The spindle joins a left bicycle pedal to its crank, in a 9/16 inch x 20 tpi left-hand thread, and is tightened with a 15 mm spanner or a 6 mm hex key from behind the crank. Measured outward from the crank face, a seal lip of 12 mm bore rubs on it at 10 mm; 14 balls of 2.381 mm on an 11.6 circle bear on it at 36.3, at 30 degrees, beside a cup with a 10.4 hole that it must pass; a second row, at 68.3, runs on an adjustable ring with a plain 7 mm bore from 67.7 to 71.9 and an M6 x 0.75 thread from 71.9 to 75.9, followed by a 0.91 washer with a key 1.4 wide reaching in to 2.3 from the axis, a 3.2 locknut, and a cap at 81.7. The rider puts 1,000 N at 58.3, and 1,500 N once; we need 200,000 a year.

Bending sets the diameters. At 1,500 N the crank thread's undercut, 12.5 mm across, bears 89 N m, or about 465 MPa, and the race, 9.2 across, about 456. Case-hardening steel 16MnCr5 carries that in its core and gives the balls a hard track, so the race is ground straight on the spindle with a radius of 1.3, a little over the ball's.

The blank is cold forged, with steps that fall from the flange to the tip. Toward the tip the bending fades, so the shank tapers to 6.5 and passes the cup easily.

The spanner's hexagon stands behind an 18.6 flange that seats on the crank. The 6 mm socket is 8 deep and ends 2 mm before the undercut, where the bending is greatest. A slot 1.6 wide in the tip takes the washer's key, so the locknut can't drag the ring round.

CAD program (CadQuery, mm):

```python
"""Spindle. X runs along the axis toward the crank; x = 0 is where the rider's load acts, 58.3 outward from the crank face."""

from math import cos, radians, sin, sqrt
import cadquery as cq

BALL_D = 2.381
BALL_CIRCLE_R = 5.8
RACE_R, CONTACT = 1.3, 30  # the balls bear at this angle to their row's plane
RACE_OUT, RACE_BACK = ((RACE_R - BALL_D / 2) * f(radians(CONTACT)) for f in (cos, sin))  # a race's centre lies across the ball's from where they touch
ROOT_R = BALL_CIRCLE_R + RACE_OUT - RACE_R
INNER_ROW, OUTER_ROW = 22, -10  # both lie near the rider's load, so that the spindle is bent little where it is thin
CRANK_D = 14.29
CRANK_FACE, SPINDLE_END, CRANK_CHAMFER = 58.3, 71.3, 0.8
RELIEF_D, RELIEF_R, RELIEF_FLOOR, RELIEF_W = 12.5, 1, 1.3, 3  # thread undercut
FLANGE_D, FLANGE_X, FLANGE_CHAMFER = 18.6, 56.2, 0.5  # the flats end square on the flange
HEX_AF = 15
HEX_X = 49.3
HEX_CONE_X = 54.6
HEX_CONE_R = 8.8
SOCKET_AF, SOCKET_DEPTH = 6, 8
COLLAR_D, COLLAR_FILLET, COLLAR_TAPER = 12.6, 0.8, (39, 44)
SHANK_D, SHANK_X, SHANK_CONE = 6.5, OUTER_ROW - 0.2, 1.3
TIP_D, TIP_PITCH, TIP_X, TIP_THREAD_END = 6, 0.75, -22.5, OUTER_ROW - 2.2  # M6 fine
TIP_BLANK = TIP_D - 0.65 * TIP_PITCH
SLOT_W, SLOT_R, SLOT_X, SLOT_RUN_OUT = 1.6, 2.2, -17.2, 10  # for the keyed washer
RACE_X, RACE_RIM = INNER_ROW - RACE_BACK, ROOT_R + RACE_R
DIAG = sqrt(0.5)  # to the middle of a quarter arc
ACROSS_CORNERS = 1 / cos(radians(30))  # of a hexagon, per width across flats

spindle = (
    cq.Workplane("XY")
    .moveTo(TIP_X, 0)
    .lineTo(TIP_X, TIP_D / 2 - 0.6)
    .lineTo(TIP_X + 0.6, TIP_D / 2)
    .lineTo(TIP_THREAD_END, TIP_D / 2)
    .lineTo(TIP_THREAD_END, TIP_BLANK / 2)
    # shank
    .lineTo(SHANK_X - SHANK_CONE, TIP_BLANK / 2)
    .lineTo(SHANK_X, SHANK_D / 2)
    .lineTo(RACE_X - 2, ROOT_R)
    .lineTo(RACE_X, ROOT_R)
    .threePointArc((RACE_X + RACE_R * DIAG, RACE_RIM - RACE_R * DIAG), (RACE_X + RACE_R, RACE_RIM))
    # collar
    .lineTo(COLLAR_TAPER[0], RACE_RIM)
    .lineTo(COLLAR_TAPER[1], COLLAR_D / 2)
    .lineTo(HEX_X - COLLAR_FILLET, COLLAR_D / 2)
    .threePointArc(
        (HEX_X - COLLAR_FILLET * (1 - DIAG), COLLAR_D / 2 + COLLAR_FILLET * (1 - DIAG)),
        (HEX_X, COLLAR_D / 2 + COLLAR_FILLET),
    )
    # head
    .lineTo(HEX_X, HEX_AF / 2 - 0.1)
    .lineTo(HEX_CONE_X, HEX_CONE_R)
    .lineTo(FLANGE_X, HEX_CONE_R)
    .lineTo(FLANGE_X + FLANGE_CHAMFER, FLANGE_D / 2)
    .lineTo(CRANK_FACE, FLANGE_D / 2)
    # thread undercut and crank thread
    .lineTo(CRANK_FACE, RELIEF_D / 2 + RELIEF_R)
    .threePointArc(
        (CRANK_FACE + RELIEF_R * (1 - DIAG), RELIEF_D / 2 + RELIEF_R * (1 - DIAG)),
        (CRANK_FACE + RELIEF_R, RELIEF_D / 2),
    )
    .lineTo(CRANK_FACE + RELIEF_FLOOR, RELIEF_D / 2)
    .lineTo(CRANK_FACE + RELIEF_W, CRANK_D / 2)
    .lineTo(SPINDLE_END - CRANK_CHAMFER, CRANK_D / 2)
    .lineTo(SPINDLE_END, CRANK_D / 2 - CRANK_CHAMFER)
    .lineTo(SPINDLE_END, 0)
    .close()
    .revolve(360, (0, 0, 0), (1, 0, 0))
)

hex_flats = (
    cq.Workplane("YZ", origin=(HEX_X, 0, 0))
    .circle(FLANGE_D)
    .polygon(6, HEX_AF * ACROSS_CORNERS)
    .extrude(FLANGE_X - HEX_X)
)
socket = (
    cq.Workplane("YZ", origin=(SPINDLE_END, 0, 0))
    .polygon(6, SOCKET_AF * ACROSS_CORNERS)
    .extrude(-SOCKET_DEPTH)
)
slot = (
    cq.Workplane("XY")
    .center(SLOT_X - 5, SLOT_R + SLOT_RUN_OUT)
    .slot2D(10 + 2 * SLOT_RUN_OUT, 2 * SLOT_RUN_OUT)
    .extrude(SLOT_W / 2, both=True)
)

result = spindle.cut(hex_flats).cut(socket).cut(slot)
```
